Needed: 50,000 a year of the moving bar that presses loose tobacco into a rod against a half-round trough.

Datum: the rod's axis, at its middle; distances in mm, bar shut.
- The guide is 73 long and 7.4 high, centred on the axis, with a flat floor that runs on behind.
- The bar's face forms the back of a rod about 7 across. Its top edge passes under a fixed cutter level with the guide's top; the gap should be about 0.1, with no adjusting at assembly.
- Two links push and pull it. Their holes are 4.15, they are 1.5 thick, their inner faces lie 28.4 either side of the middle, and the hole axis is 31.4 behind the datum.
- Stroke: 12.4 backwards. In the last 2.5 its back edge, at the left end, must push a catch that stands 30.4 behind the datum.
- Load: 150 N on the face, with the links tilting up to 30°.

The shape is complex but the one critical size is the height, so I die cast it in zinc with 0.25 mm of stock on top and underside, and mill both to 7.28 mm. Nickel plating then brings the gap under the cutter to about 0.1 mm and gives a clean face for tobacco.

The bar is 72.7 mm long, with a hollow face of 3.5 mm radius. A small bevel on the upper lip leads it under the cutter. The back edge sits 20.5 mm behind the axis, so after 9.9 mm of travel it meets the catch and moves it the last 2.5 mm.

Two ears reach back to the links and rest on the guide's floor, so tilted links can't tip the lip upward. The 4 mm pins are cast on. Each carries 87 N about 1 mm from the ear, roughly 13 MPa. Five pockets from below leave 2 mm ribs and keep the casting free of thick lumps.

The model, in FreeCAD:

```python
"""Compactor."""

import FreeCAD as App
import Part
from FreeCAD import Vector
from math import cos, radians, sin, sqrt, tan

AXIS_Y, AXIS_Z, CHAMBER_L, CHAMBER_H = -38, 71, 73, 7.4  # the rod axis's place in the machine, and the guide's length and height
CUTTER_GAP = 0.12
SHAFT_Y = 32
SHAFT_Z = 73
CRANK_L = 12
CRANK_T = 2
CRANK_REST = -14
CRANK_IN = 26.2
LINK_L = 27
PIN_D = 4
COMPACTOR_BACK, COMPACTOR_LIP, COMPACTOR_R = 20.5, 1.8, 3.5
COMPACTOR_T, COMPACTOR_STOCK = CHAMBER_H - CUTTER_GAP, 0.25  # top and underside are cast proud, and milled
CLIP_AT = CRANK_IN + CRANK_T


def toggle(angle):
    """The crank pin's y and z, and the compactor pin's y, at a crank angle."""
    y, z = SHAFT_Y - CRANK_L * cos(radians(angle)), SHAFT_Z + CRANK_L * sin(radians(angle))
    return y, z, y - sqrt(LINK_L**2 - (z - AXIS_Z) ** 2)


WRIST_Y = toggle(CRANK_REST)[2]


def outline(corners, z, inset):
    """A wire from square corners (x, y, radius), counter-clockwise, moved in by inset."""
    points = [Vector(x, y, z) for x, y, r in corners]
    bends = []
    for i, (x, y, r) in enumerate(corners):
        back = (points[i - 1] - points[i]).normalize()
        ahead = (points[(i + 1) % len(points)] - points[i]).normalize()
        turn = 1 if ahead.cross(back).z > 0 else -1  # -1 at an inside corner
        corner = points[i] + (back + ahead) * (turn * inset)
        if r:
            r -= turn * inset
        middle = corner + (back + ahead) * (r * (1 - sqrt(0.5)))
        bends.append((corner + back * r, middle, corner + ahead * r, r))

    edges = []
    for i, (start, middle, end, r) in enumerate(bends):
        edges.append(Part.LineSegment(bends[i - 1][2], start).toShape())
        if r:
            edges.append(Part.Arc(start, middle, end).toShape())
    return Part.Wire(edges)


def tapered(corners, z, height, taper):
    """A solid that narrows upwards from an outline at z."""
    top = outline(corners, z + height, height * tan(radians(taper)))
    return Part.makeLoft([outline(corners, z, 0), top], True, True)


def compactor_pocket():
    z0 = -CHAMBER_H / 2 - COMPACTOR_STOCK
    corners = [(x, 12.3 + y, 1.5) for x, y in [(-6, -6), (6, -6), (6, 6), (-6, 6)]]
    pocket = tapered(corners, z0, 1.3 - z0, 3)
    top = max(pocket.Faces, key=lambda face: face.CenterOfMass.z)
    return pocket.makeFillet(0.8, top.Edges)


half, high, wrist, ear = CHAMBER_L / 2 - 0.15, COMPACTOR_T / 2, WRIST_Y - AXIS_Y, CLIP_AT
side = [
    (half, 0, 0),
    (half, COMPACTOR_BACK, 0.5),
    (ear, COMPACTOR_BACK, 1),
    (ear, wrist + 3.5, 1),
    (ear - 5, wrist + 3.5, 1),
    (ear - 5, COMPACTOR_BACK, 2),
]

compactor = tapered(side + [(-x, y, r) for x, y, r in side[::-1]], 0, high, 1)
compactor = compactor.fuse(compactor.mirror(Vector(0, 0, 0), Vector(0, 0, 1)))

compactor = compactor.cut(
    Part.makeBox(80, 2 * COMPACTOR_LIP, 2 * CHAMBER_H, Vector(-40, -COMPACTOR_LIP, -CHAMBER_H))
)
compactor = compactor.cut(Part.makeCylinder(COMPACTOR_R, 80, Vector(-40, 0, 0), Vector(1, 0, 0)))

# leads the lip under the cutter
lead = Part.Face(
    Part.makePolygon(
        [
            Vector(-40, COMPACTOR_LIP, high - 0.15),
            Vector(-40, COMPACTOR_LIP + 1.8, high + 0.3),
            Vector(-40, COMPACTOR_LIP, high + 0.3),
            Vector(-40, COMPACTOR_LIP, high - 0.15),
        ]
    )
).extrude(Vector(80, 0, 0))
compactor = compactor.cut(lead)

pin = Part.makeCylinder(PIN_D / 2, 4.8, Vector(ear - 1, wrist, 0), Vector(1, 0, 0))
pin_end = max(pin.Faces, key=lambda face: face.CenterOfMass.x)
pin = pin.makeFillet(0.5, pin_end.Edges)
compactor = compactor.fuse(pin).fuse(pin.mirror(Vector(0, 0, 0), Vector(1, 0, 0)))

pocket = compactor_pocket()
for i in range(-2, 3):
    compactor = compactor.cut(pocket.translated(Vector(14 * i, 0, 0)))

result = compactor.removeSplitter()
Part.show(result)
```
